The spindle of a swivel head: two racks turn it, it carries a table, and it leads air and wires through. Datum is the housing's front face, z = 0, minus to the rear.

- Racks: module 1, 20°, pitch lines 11 mm either side of the axis, centred on z −22.5, 295 N each.
- Bearings: 40 x 52 x 7 at z −3 to 4; 17 x 26 x 5 at z −38 to −33.
- Table: 40 mm bore, floor at z 7.15, clamps the front bearing's inner ring; four M4 on a 32 circle at 45° to +X, 4 mm dowel 16 out on +X.
- Table's four air holes, 3 mm: radius 6.25, at 93, 151, 209 and 267° from +X.
- Rear block: 17.1 bore from z −38.5 to −69, sealed air rings at z −43, −48, −53 and −58.
- Four 3 mm leads pass right through, 3.5 off the axis on +X.

Swings 180°, half a million times a year. Build quantity: 500.

Hub, teeth, both journals and the tail are one piece, so there is no key or joint between them to loosen under half a million swings a year. The 42CrMo4 is turned in two chuckings and drilled. The teeth are cut and hardened, the journals ground, and the piece nickel plated.

A pitch radius of 11 at module 1 means 22 teeth. They run from z −16 to −32, with 19 mm necks on both sides that lie below the tooth roots. Counting only the 1.75 mm of wall outside the air ducts, the front neck's shear stress is 6500 / (2 × 234 × 1.75) = 8 MPa, so the holes leave ample metal.

A flange 43.6 across backs the front bearing's inner ring. The hub ends 0.15 mm short of the table's floor, so the table's screws clamp that ring.

The leads get a 7.5 mm way. Four 3 mm ducts lie beside it, drilled from both ends on slightly different radii and plugged at the back. A cross hole joins each to its air ring. The tail is ground to 16.97.

The model, in CadQuery:

```python
"""Pinion."""

import math
import cadquery as cq

CORE = {3: 2.5, 4: 3.3, 5: 4.2, 6: 5, 8: 6.8, 10: 8.5, 14: 12.5}
REAM_STOCK = 0.2
POINT = 140  # carbide drills
LEAD = 0.3  # lead-in of small holes
EDGE = 0.5  # chamfer of edges, and lead-in of seats
SLIP = 0.03  # play of a pilot in its recess
TIGHT = 0.01  # a k5 journal in its bearing
SEAL_RAMP = 20  # degrees: the ramps that the rack, union and cover seals are pushed over
DOWEL = (4, 5.5, 6.3)  # an H7 hole, its depth, the depth of the drill before it
BODY_T = 38
BALL_D = 3.5
BIG_BORE = 40
BIG_W = 7
BIG_SUNK = 3
SMALL_BORE = 17
SMALL_W = 5
MODULE, TEETH, PRESSURE_ANGLE, BACKLASH = 1, 22, 20, 0.05
PITCH_R = MODULE * TEETH / 2
TIP_R, ROOT_R = PITCH_R + MODULE, PITCH_R - 1.25 * MODULE
BIG_FRONT, SMALL_FRONT = BIG_W - BIG_SUNK, SMALL_W - BODY_T
HUB_FRONT, HUB_FLANGE_D, HUB_FLANGE_T = 7, 43.6, 2.5  # hub, teeth and both journals are one piece
HUB_BACK = -BIG_SUNK - HUB_FLANGE_T
HUB_PCD, HUB_TAP = 32, (4, 7.8, 9.2)  # four M4 screws and a dowel
NECK_D, TEETH_FRONT, TEETH_BACK, TOOTH_CHAMFER, PINION_BACK = 19, -16, -32, 1.2, -63
LEAD_WAY, LEAD_WAY_X = 7.5, 3.5  # through pinion, table and bracket, for four switch leads of 3 mm
DUCT_D, DUCT_L, DUCT_SEAT = 3, 35.4, 3.45  # four air ducts beside it, drilled from both ends and plugged at the back
DUCT_FRONT_R, DUCT_FRONT_STEP, DUCT_BACK_R, DUCT_BACK_STEP = 6.25, 58, 5.25, 52  # radius, and degrees from duct to duct
DUCT_RECESS = 5
DUCT_RECESS_DEEP = 0.65
DUCT_INLET, DUCT_INLET_SINK = 2, 2.6  # a cross hole from each duct to its ring in the block
UNION_D = SMALL_BORE - SLIP
UNION_LEAD = 0.4
UNION_FIRST = 2.5
UNION_PITCH = 5


def polar(r, angle):
    return r * math.cos(math.radians(angle)), r * math.sin(math.radians(angle))


def ramp_length(rise):
    return rise / math.tan(math.radians(SEAL_RAMP))


HUB_SCREWS = [polar(HUB_PCD / 2, 45 + 90 * k) for k in range(4)]
HUB_DOWEL = (HUB_PCD / 2, 0)
DUCTS_FRONT = [polar(DUCT_FRONT_R, 180 + (k - 1.5) * DUCT_FRONT_STEP) for k in range(4)]
DUCT_ANGLES = [180 + (k - 1.5) * DUCT_BACK_STEP for k in range(4)]
DUCTS_BACK = [polar(DUCT_BACK_R, angle) for angle in DUCT_ANGLES]
UNION_SEALS = [-UNION_FIRST - k * UNION_PITCH for k in range(5)]  # heights from the block's face
AIR_RINGS = [z - UNION_PITCH / 2 for z in UNION_SEALS[:-1]]


def facing(origin, normal):
    """The place of a hole or screw in a face with that outward normal."""
    return cq.Location(cq.Plane(origin, normal=normal))


def radial(angle, r, z):
    return facing((*polar(r, angle), z), (*polar(1, angle), 0))


def broken(*corners):
    """An outline of square corners; a third number chamfers that corner."""
    points = []
    for k, corner in enumerate(corners):
        here = cq.Vector(*corner[:2])
        if len(corner) == 2:
            points.append(corner)
            continue
        for other in (corners[k - 1], corners[(k + 1) % len(corners)]):
            end = here + (cq.Vector(*other[:2]) - here).normalized() * corner[2]
            points.append((round(end.x, 4), round(end.y, 4)))
    return points


def turned(points):
    """A round piece from its half section, as radius and height."""
    return cq.Workplane("XZ").polyline(points).close().revolve(360, (0, 0, 0), (0, 1, 0))


def bore(*steps, lead=0, lead_angle=45, point=180):
    """A hole down from the origin, in steps of (diameter, depth), with a lead-in and the last drill's point."""
    mouth, last = steps[0][0] / 2 + lead, steps[-1]
    outline, depth = [(0, 0), (mouth, 0)], lead / math.tan(math.radians(lead_angle))
    for d, end in steps:
        if end > depth:
            outline += [(d / 2, -depth), (d / 2, -end)]
            depth = end
    outline.append((0, -depth - (last[0] / 2 / math.tan(math.radians(point / 2)) if point < 180 else 0)))
    return turned(list(dict.fromkeys(outline)))


def tapped(d, depth, drilled):
    """A metric thread, its depth, the core drill's depth."""
    return bore((d, depth), (CORE[d], drilled), lead=LEAD, point=POINT)


def reamed(d, depth, drilled):
    return bore((d, depth), (d - REAM_STOCK, drilled), lead=LEAD, point=POINT)


def at(places, tool):
    """The tool, repeated at each place."""
    return cq.Workplane("XY").newObject([tool.val().moved(place) for place in places])


def tooth_gap():
    """The gap between the involute tooth on +X and the next one."""
    base = PITCH_R * math.cos(math.radians(PRESSURE_ANGLE))
    involute = lambda r: math.degrees(math.tan(math.acos(base / r)) - math.acos(base / r))
    half = lambda r: 90 / TEETH - math.degrees(BACKLASH / 2 / PITCH_R) + involute(PITCH_R) - involute(r)
    radii = [base + (TIP_R + EDGE / 5 - base) * k / 5 for k in range(6)]
    pitch = 360 / TEETH
    flank = [polar(r, half(r)) for r in radii]
    next_flank = [polar(r, pitch - half(r)) for r in reversed(radii)]
    root = polar(ROOT_R, half(base))
    return (
        cq.Workplane("XY", origin=(0, 0, TEETH_BACK))
        .moveTo(*root)
        .lineTo(*flank[0])
        .spline(flank[1:], includeCurrent=True)
        .threePointArc(polar(radii[-1], pitch / 2), next_flank[0])
        .spline(next_flank[1:], includeCurrent=True)
        .lineTo(*polar(ROOT_R, pitch - half(base)))
        .threePointArc(polar(ROOT_R, pitch / 2), root)
        .close()
        .extrude(TEETH_FRONT - TEETH_BACK)
    )


def pinion_outside(stock=0):
    """From the hub to the tail, with that much a side on the ground journals."""
    pilot, big, small, tail = (d / 2 + stock for d in (BIG_BORE - SLIP, BIG_BORE + TIGHT, SMALL_BORE + TIGHT, UNION_D))
    flange, neck = HUB_FLANGE_D / 2, NECK_D / 2
    return [(pilot, HUB_FRONT, EDGE + stock), (pilot, BIG_FRONT + EDGE), (big, BIG_FRONT), (big, -BIG_SUNK), (flange, -BIG_SUNK), (flange, HUB_BACK, LEAD),
            (neck, HUB_BACK), (neck, TEETH_FRONT), (TIP_R, TEETH_FRONT), (TIP_R, TEETH_BACK, TOOTH_CHAMFER), (neck, TEETH_BACK), (neck, SMALL_FRONT),
            (small, SMALL_FRONT), (small, -BODY_T), (tail, -BODY_T - EDGE), (tail, PINION_BACK + ramp_length(UNION_LEAD + stock)), (UNION_D / 2 - UNION_LEAD, PINION_BACK)]


def front(*points):
    return [facing((x, y, HUB_FRONT), (0, 0, 1)) for x, y in points]


def back(*points):
    return [facing((x, y, PINION_BACK), (0, 0, -1)) for x, y in points]


teeth = [cq.Location((0, 0, 0), (0, 0, 1), 360 / TEETH * k) for k in range(TEETH)]
inlets = [radial(angle, UNION_D / 2, z - BODY_T) for angle, z in zip(DUCT_ANGLES, AIR_RINGS)]
lead_way = bore((LEAD_WAY, (HUB_FRONT - PINION_BACK) / 2), lead=LEAD)

pinion = (
    turned(broken((0, HUB_FRONT), *pinion_outside(), (0, PINION_BACK)))
    .cut(at(teeth, tooth_gap()))
    .cut(at(front((LEAD_WAY_X, 0)), lead_way))
    .cut(at(back((LEAD_WAY_X, 0)), lead_way))
    .cut(at(front(*DUCTS_FRONT), bore((DUCT_RECESS, DUCT_RECESS_DEEP), (DUCT_D, DUCT_L), point=POINT)))
    .cut(at(front(*HUB_SCREWS), tapped(*HUB_TAP)))
    .cut(at(front(HUB_DOWEL), reamed(*DOWEL)))
    .cut(at(back(*DUCTS_BACK), bore((DUCT_SEAT, BALL_D), (DUCT_D, DUCT_L), point=POINT)))
    .cut(at(inlets, bore((DUCT_INLET, UNION_D / 2 - DUCT_BACK_R), lead=(DUCT_INLET_SINK - DUCT_INLET) / 2)))
)

result = pinion
```
